- Bearing for a swinging suspension arm. One is fitted from each end of the arm's pivot boss.
- Boss: 36 mm bore, 50 mm outside, 49.6 mm long, steel.
- Shaft: 30 mm ground, hardened and fixed.
- Beyond one end of the boss a fixed steel face, 50 mm across, stands 3.7 mm away. Beyond the other, a 40 mm disc stands 3.2 mm away. The arm must run against both without steel touching steel.
- Load: 3.4 kN radial on the pair, plus a 120 N m couple that tilts the boss on its shaft.
- Motion: under 3 degrees each way, slow, with side thrust. Dusty floor air.
- 3,200 a year, one kind for both ends.

Small, slow swings under load suit a plain bronze bush better than balls, which would dent their tracks in one place. I turn it from phosphor bronze tube, seat and bore in one chucking so that they are concentric.

The shank is 20 mm long. Two of them in a 49.6 mm boss have their middles 29.6 mm apart, so the couple adds 4.1 kN to the 1.7 kN of the harder-worked bush. 5.8 kN on 30 x 20 mm is about 10 MPa.

Solid phosphor bronze carries that greased, not dry, and the bush has no groove of its own. So both bores are greased before the arm goes on to its shaft, and the 9.6 mm of boss between the two shanks is packed with grease as a store.

A 46 x 3 mm flange takes the side thrust. It leaves 0.7 mm at one end of the boss and 0.2 mm at the other, so the arm floats but steel never meets steel.

The seat is 36.05 mm for a press fit. Pressing closes the bore, so I turn it to 30.10 mm to end near 30.06. Half-millimetre chamfers lead it into the boss and on to the shaft.

The part in build123d (millimetres):

```python
"""Pivot bush."""

from build123d import *

LEAD = 0.5  # lead-in chamfer
PIVOT_D = 30
PIVOT_BUSH_D = 36
PIVOT_BUSH_L = 20
PIVOT_FLANGE_D = 46
PIVOT_FLANGE = 3
RUN = 0.06  # bronze bushes on ground h6 shafting
ON = (Align.CENTER, Align.CENTER, Align.MIN)


def ring(d, z0, z1, mode=Mode.ADD):
    with Locations((0, 0, z0)):
        Cylinder(d / 2, z1 - z0, align=ON, mode=mode)


def bore(d, z0, z1):
    ring(d, z0, z1, Mode.SUBTRACT)


def rims(part, *where):
    """The circles about z of these (diameter, z)."""
    circles = part.edges().filter_by(GeomType.CIRCLE)
    return [e for e in circles for d, z in where if abs(e.radius - d / 2) < 1e-3 and (e.arc_center - Vector(0, 0, z)).length < 1e-3]


d, inside = PIVOT_BUSH_D + 0.05, PIVOT_D + RUN + 0.04  # the bore closes as the bush is pressed in
with BuildPart() as bush:
    ring(d, -PIVOT_BUSH_L, 0)
    ring(PIVOT_FLANGE_D, 0, PIVOT_FLANGE)
    bore(inside, -PIVOT_BUSH_L, PIVOT_FLANGE)
    chamfer(rims(bush, (d, -PIVOT_BUSH_L), (inside, -PIVOT_BUSH_L), (inside, PIVOT_FLANGE), (PIVOT_FLANGE_D, PIVOT_FLANGE)), LEAD)

result = bush.part
```
